- Datum: the shoulder that the piston stack is clamped against. This rod carries a pneumatic piston's thrust to a coupling.
- Behind: a sleeve 15.5 mm long and a piston 10 mm thick at its clamp, both bored 8 mm, the sleeve with a 0.2 mm chamfer at the shoulder, then an M8 x 1 nut up to 16.5 mm long, tightened at 4 N m.
- Ahead, retracted: a 10 H7 bronze bush; a seal whose outer lip is at 170.5 mm; M5 screw heads beside the rod up to 185 mm; M6 heads, 9 mm or more above and below its axis, up to 186 mm.
- An M10 x 1.25 lock nut spans 193.7 to 198.7 mm. The coupling's M10 x 1.25 thread starts at 202.9 mm and is 12 mm deep.
- A fork must hold the rod during assembly.
- Thrust 491 N; end-stop blows 2.6 kN either way. The bush is fitted first, and the front thread passes through it.
- Dust and damp outside. 1,500 a year.

The exposed rod must resist rust and run in a seal, so it is stainless 303, turned, then ground to 9.96 mm and polished to Ra 0.2. That leaves 0.04 mm of play in the bush. The front thread's crests are held to 9.98 mm to pass the same bore.

The rod is 213 mm long ahead of the shoulder, which puts 10.1 mm of thread into the coupling. Its 8 mm flats lie from 185.5 to 190.5 mm: clear of the M5 screw heads, behind the thread and always outside the seal. A fork up to 4 mm thick, held at their front end, clears the M6 heads too.

The rear stub is 37.5 mm long and gives the nut 12 mm of thread. Its weakest section is the 6.6 mm relief. Clamping of about 2.5 kN plus a full blow gives at most 5,100/34.2 = 149 MPa. The shoulder's edge is broken by only 0.1 mm, because only 19.4 mm² bears there: 5,100/19.4 = 263 MPa, above the yield of soft 303. The rod must therefore be turned from cold-drawn 303 with a yield of at least 350 MPa, and that face is still to be tested.

The part in CadQuery (millimetres):

```python
"""Piston rod."""

import cadquery as cq

BLOCK_L = 80
BARREL_L = 191
COVER_L = 32
HEAD_L = 22.5  # the barrel's closed end
ROD_D, ROD_PLAY, ROD_OUT = 10, 0.04, 42  # the play in the fitted bush
ROD_THREAD_L = 22
ROD_CREST = 9.98
ROD_AF, ROD_FLATS_L, ROD_FLATS_AT = 8, 5, 22.5  # from the tip, ahead of the M5 screw heads
STUB_PLAY = 0.03
STUB_M = 8
STUB_THREAD_L = 13
STUB_RELIEF_D = 6.6
STUB_RELIEF_W = 2
SHOULDER_BREAK = 0.1
CENTRE_HOLE = 3
LAND = 1.2
WEAR_GROOVE = 3.4
SEAL_GROOVE = 2.4
MAGNET_T = 3
MAGNET_PLAY = 0.1
NUT_RECESS = 2.5
SLEEVE_L = 11
SLEEVE_TAPER = 1.5
SLEEVE_FLANGE_T = 1.5
BUMPER_T = 1.5
WEAR_Z = LAND
SEAL_Z = WEAR_Z + WEAR_GROOVE + LAND
MAGNET_Z = SEAL_Z + SEAL_GROOVE + LAND
PISTON_L = MAGNET_Z + MAGNET_T + MAGNET_PLAY
FRONT_SLEEVE_L = SLEEVE_FLANGE_T + BUMPER_T + SLEEVE_L + SLEEVE_TAPER
STUB_L = FRONT_SLEEVE_L + PISTON_L - NUT_RECESS + STUB_THREAD_L - 1
BARREL_Y = BLOCK_L - COVER_L - BARREL_L
REAR_STOP_Y = BARREL_Y + HEAD_L
PISTON_Y = REAR_STOP_Y + BUMPER_T
SHOULDER_Y = PISTON_Y + PISTON_L + FRONT_SLEEVE_L
ROD_L = BLOCK_L + ROD_OUT - SHOULDER_Y


def pair(pitch):
    return [(-pitch / 2, 0), (pitch / 2, 0)]


def half_section(*points):
    """The half section of a round piece, from (diameter, z) corners."""
    return cq.Workplane("XZ").polyline([(d / 2, z) for d, z in points]).close()


STUB_OUTSIDE = [(STUB_M - 1.4, -STUB_L), (STUB_M, 0.7 - STUB_L), (STUB_M, STUB_THREAD_L - STUB_L),
                (STUB_RELIEF_D, STUB_THREAD_L - STUB_L), (STUB_RELIEF_D, STUB_THREAD_L + STUB_RELIEF_W - STUB_L),
                (STUB_M - STUB_PLAY, STUB_THREAD_L + STUB_RELIEF_W - STUB_L),
                (STUB_M - STUB_PLAY, 0), (ROD_D - ROD_PLAY - 2 * SHOULDER_BREAK, 0), (ROD_D - ROD_PLAY, SHOULDER_BREAK)]
TIP_OUTSIDE = [(ROD_CREST - 1.8, ROD_L), (ROD_CREST, ROD_L - 0.9), (ROD_CREST, ROD_L - ROD_THREAD_L)]

rod = half_section(
    (0, CENTRE_HOLE / 2 - STUB_L), (CENTRE_HOLE, -STUB_L), *STUB_OUTSIDE,
    (ROD_D - ROD_PLAY, ROD_L - ROD_THREAD_L), *reversed(TIP_OUTSIDE), (0, ROD_L),
).revolve(360, (0, 0), (0, 1))

flats = (
    cq.Workplane("XY")
    .workplane(offset=ROD_L - ROD_FLATS_AT)
    .pushPoints(pair(ROD_AF + ROD_D))
    .rect(ROD_D, ROD_D)
    .extrude(-ROD_FLATS_L)
)

result = rod.cut(flats)
```
